At the end of each of a manipulator's two handles, this part carries a hand grip and two pneumatic push buttons. Taking the end of the 28.575 mm handle tube as the datum, forward along its axis, the tube has an M5 thread from below at 15 mm back; the grip, with a 36 mm flange and an M10 stud 12 mm long, points sideways at 50 mm forward and 12 mm below the axis, to the left on one handle and to the right on the other. The buttons sit at 30 and 70 mm on a 50.8 x 120 mm plate, 20 mm above the axis, with 22 mm bodies reaching 21 mm below it and four 4 mm tubes that must turn back into the handle. Four M4 screws hold the plate, 36 mm apart across and 106 mm along, centred between the buttons. A 500 N lean on the middle of the grip, 55 mm out, must be borne; 120 a year.

The box needs deep threads, a close bore and room for tubes, so I mill it from solid 6061-T6, which cuts fast and keeps the handle light. The block is 50.8 x 57.15 mm bar, 140 mm long.

A pocket 86 x 26 mm, 48 mm deep, takes both button bodies and leaves about 27 mm under them for the tubes to bend. A 28.7 mm bore from the rear holds the handle tube and opens into the pocket, so the tubes pass straight through. A 5.5 mm hole from below lets the locking screw reach the tube.

The side walls are 12.4 mm thick, enough for the whole M10 stud. Leaning on the grip gives 27.5 N m, or about 1.5 kN of pull on the stud over the flange's 18 mm radius. Both walls are threaded, so the same box serves either hand.

Four M4 threads in the top hold the button plate.

The model, in CadQuery:

```python
"""Button box. The handle tube ends at y = 182, with its axis at x = 0, z = 34; y points forward and z up."""

import cadquery as cq

PITCH = {4: 0.7, 5: 0.8, 6: 1, 8: 1.25, 10: 1.5, 12: 1.75, 16: 2}  # metric coarse
CLEAR = {4: 4.5, 5: 5.5, 6: 6.6, 8: 9, 10: 11, 12: 13.5, 16: 17.5}  # clearance holes
THREAD_DEPTH = {4: 9, 5: 12, 6: 14, 8: 16, 10: 24}  # of blind holes


def corners(x, y):
    return [(-x, -y), (x, -y), (x, y), (-x, y)]


HANDLE_RISE = 34
HANDLE_SEAT = 28.7
BUTTON_BOX_FROM, BUTTON_BOX_L, BUTTON_BOX_W, BUTTON_BOX_H, BUTTON_BOX_TOP = 152, 140, 50.8, 57.15, 54
BUTTON_POCKET = (86, 26, 48, 7)  # length, width, depth, corner
BUTTON_Y = 232
BUTTON_SCREWS = corners(18, 53)
HANDLE_LOCK_Y = 167
GRIP_Z = 22


def tap(places, diameter):
    """Blind threads, drilled three pitches deeper."""
    depth, pitch = THREAD_DEPTH[diameter], PITCH[diameter]
    thread = places.circle(diameter / 2).extrude(-depth)
    core = places.circle(round(diameter - pitch, 1) / 2).extrude(-(depth + 3 * pitch))
    return thread.union(core)


BUTTON_BOX_LOW = BUTTON_BOX_TOP - BUTTON_BOX_H

length, width, depth, corner = BUTTON_POCKET
box = cq.Workplane("XY", origin=(0, BUTTON_BOX_FROM, BUTTON_BOX_LOW)).box(
    BUTTON_BOX_W, BUTTON_BOX_L, BUTTON_BOX_H, centered=(True, False, False)
)
pocket = (
    cq.Workplane("XY", origin=(0, BUTTON_Y, BUTTON_BOX_TOP))
    .rect(width, length)
    .extrude(-depth)
    .edges("|Z")
    .fillet(corner)
)
handle_seat = (
    cq.Workplane("XZ", origin=(0, BUTTON_BOX_FROM, HANDLE_RISE))
    .circle(HANDLE_SEAT / 2)
    .extrude(-(BUTTON_Y - length / 2 + corner - BUTTON_BOX_FROM))
)
handle_lock = (
    cq.Workplane("XY", origin=(0, HANDLE_LOCK_Y, BUTTON_BOX_LOW))
    .circle(CLEAR[5] / 2)
    .extrude(HANDLE_RISE - BUTTON_BOX_LOW)
)
grip_hole = cq.Workplane("YZ", origin=(0, BUTTON_Y, GRIP_Z)).circle(10 / 2).extrude(BUTTON_BOX_W, both=True)
screws = tap(cq.Workplane("XY", origin=(0, BUTTON_Y, BUTTON_BOX_TOP)).pushPoints(BUTTON_SCREWS), 4)

result = box.cut(pocket).cut(handle_seat).cut(handle_lock).cut(grip_hole).cut(screws)
```
